- The job: close the back of the storage trough in an end table and hold its two side walls at the right distance.
- Datum: height z from the floor, x from the table's centre line, y rearward from its middle.
- Side walls: inner faces at x ±143 at z 240, leaning out 15° to x ±209 at z 485. This part stands between them.
- The walls' rear ends lie in a plane through y 253 at z 240, leaning out 24°. Stay inside it.
- A 15 mm floor, underside at z 251, butts against the inner face.
- A level table top lies over it at z 485.
- Contents of 250 N may lean on it: about 110 N outwards.
- The walls are boards with level grain and swell about 1% in height over a year.
- 300 are needed each year.

Since the walls swell in height, this panel should swell with them. It is edge-glued pine with its grain level, like theirs, and 25 mm thick.

It leans 24 degrees between walls that lean 15, so each end is a compound cut: about 14 degrees across the face and 6 degrees of bevel. Both are straight saw cuts. The top edge is bevelled to lie level under the table top. The outer face stands 5 mm inside the walls' ends.

Each end has three 2.6 mm pilots, 26 mm deep, for screws that come through the wall square to its face. Two 8 mm dowel holes, 17 mm deep, run level instead, so the panel slides straight onto its dowels and is located before the screws go in. The outward 110 N is spread over six screws and four dowels, about 11 N each.

The model, in FreeCAD:

```python
"""Rear panel."""

import FreeCAD as App
import Part
from FreeCAD import Vector
from math import cos, radians, sin, tan

BOARD = 25
KEEL_X, KEEL_Z, RIM_Z = 169, 240, 485
REAR_Y = 253
SIDE_LEAN = 15
REAR_LEAN = 24
REAR_INSET = 5  # the rear panel stands in from the sides' ends
BLANK = 800  # longer than any board
PILOT_D = 2.6
BODY_SCREW = 40
SINK, TIP_ROOM = 10, 1  # depth of a body screw's head, and room past a tip
DOWEL_D = 8
DOWEL = 32
REAR_DOWEL_Z = (328, 410)
REAR_SCREW_Z = (287, 369, 451)
DOWEL_HOLE = DOWEL / 2 + TIP_ROOM
BODY_PILOT = BODY_SCREW + SINK - BOARD + TIP_ROOM


def wall(keel, lean, z, depth=0):
    """How far out a leaning face stands at height z, or a plane so deep behind it."""
    return keel + (z - KEEL_Z) * tan(radians(lean)) - depth / cos(radians(lean))


def on_rear(z, side):
    """A place on a side's inner face, in the middle of the rear panel's end."""
    return Vector(
        side * wall(KEEL_X, SIDE_LEAN, z, BOARD),
        wall(REAR_Y, REAR_LEAN, z, REAR_INSET + BOARD / 2),
        z,
    )


def bore(place, axis, d, depth):
    """A drill that reaches so deep behind a place and clears the leaning face."""
    return Part.makeCylinder(d / 2, depth + d, place - axis * depth, axis)


AT_REAR = App.Placement(
    Vector(
        0,
        REAR_Y - REAR_INSET * cos(radians(REAR_LEAN)),
        KEEL_Z + REAR_INSET * sin(radians(REAR_LEAN)),
    ),
    App.Rotation(
        Vector(-1, 0, 0),
        Vector(0, sin(radians(REAR_LEAN)), cos(radians(REAR_LEAN))),
        Vector(0, cos(radians(REAR_LEAN)), -sin(radians(REAR_LEAN))),
        "ZXY",
    ),
)

# The room between the sides, up to the rim
keel_x = wall(KEEL_X, SIDE_LEAN, KEEL_Z, BOARD)
rim_x = wall(KEEL_X, SIDE_LEAN, RIM_Z, BOARD)
outline = Part.makePolygon(
    [
        Vector(-keel_x, 0, KEEL_Z),
        Vector(keel_x, 0, KEEL_Z),
        Vector(rim_x, 0, RIM_Z),
        Vector(-rim_x, 0, RIM_Z),
        Vector(-keel_x, 0, KEEL_Z),
    ]
)
room = Part.Face(outline).extrude(Vector(0, BLANK, 0))

# The panel in its place in the body
rear = Part.makeBox(BLANK, BLANK, BOARD, Vector(-BLANK / 2, 0, -BOARD))
rear.Placement = AT_REAR
rear = rear.common(room)

for side in (1, -1):
    square_to_side = Vector(side * cos(radians(SIDE_LEAN)), 0, -sin(radians(SIDE_LEAN)))
    for z in REAR_SCREW_Z:
        rear = rear.cut(bore(on_rear(z, side), square_to_side, PILOT_D, BODY_PILOT))
    for z in REAR_DOWEL_Z:
        rear = rear.cut(bore(on_rear(z, side), Vector(side, 0, 0), DOWEL_D, DOWEL_HOLE))

# Laid flat, its outer face at z = 0
rear.Placement = AT_REAR.inverse()
result = rear
Part.show(result)
```
